Return a cart's release handle to its rest position after each use. The handle turns on an 8 mm pin and opens by 12°. At rest it needs at least 0.8 Nm, so that it doesn't rattle open; fully open it may need no more than 1.2 Nm, or the empty tub will be too light to close the latch. The pin is bare for 156 mm between two steel ears. On one side a fixed steel face lies 17.5 mm from the pin's axis. On the other, the handle offers a flat seat 7.6 mm from the axis and, at rest, at 25° to that face, with a 3 mm slot between ribs from 23 to 35 mm along it. Expect rain and mud, and 60,000 pieces a year.

The torque may rise by only half over the 12° swing, which calls for a soft spring with plenty of preload. A torsion coil round the pin does this without further parts.

Six coils of 2.2 mm spring wire at 13 mm mean diameter, with the legs' own flex, give 15.7 Nmm a degree. Wound up by 56° at assembly, they hold 0.88 Nm, and 12° more brings 1.07 Nm. The wire's bending stress is then about 1,020 MPa, before the coil's curvature is counted.

The coil winds tighter as the handle opens. Its 10.8 mm bore still clears the pin. A pitch of 2.6 mm keeps the turns apart, so they do not rub. One leg is about 25 mm long, just enough to stand on the fixed face. The other is 30 mm and ends in the handle's slot. The wire is coiled, then coated with zinc flake.

The part in CadQuery (millimetres):

```python
"""Latch spring. A torsion spring that winds tighter as the latch opens.

Drawn as fitted, with the handle at rest and the coil already wound up by 56°.
Coil it with the 30 mm leg turned back by those 56° about the coil's axis, which leaves 5.84 turns;
coiled as drawn, it would have no preload.
"""

from math import cos, pi, radians, sin
import cadquery as cq

FRONT_SLOPE = 5
PIVOT_H = 21.5
BRACKET_T = 4
WIRE = 2.2
COIL_R = 6.5
COILS = 6
COIL_PITCH = 2.6
LEG_ANGLE = 20
LEG_L = 30
LEG_LEAN = radians(LEG_ANGLE + FRONT_SLOPE)
FIXED_LEG = (PIVOT_H - BRACKET_T - (COIL_R + WIRE / 2) * cos(LEG_LEAN)) / sin(LEG_LEAN)
SPRING_TIPS = [(COIL_R, -FIXED_LEG, 0), (COIL_R, LEG_L, COILS * COIL_PITCH)]

coil = cq.Wire.makeHelix(COIL_PITCH, COILS * COIL_PITCH, COIL_R)
coil_start = cq.Plane(origin=(COIL_R, 0, 0), normal=(0, 2 * pi * COIL_R, COIL_PITCH))
spring = cq.Workplane(coil_start).circle(WIRE / 2).sweep(coil, isFrenet=True)

for x, y, z in SPRING_TIPS:
    leg = cq.Workplane("XZ", origin=(x, y, z)).circle(WIRE / 2 - 0.02).extrude(y * 1.02)
    spring = spring.union(leg)

result = spring
```
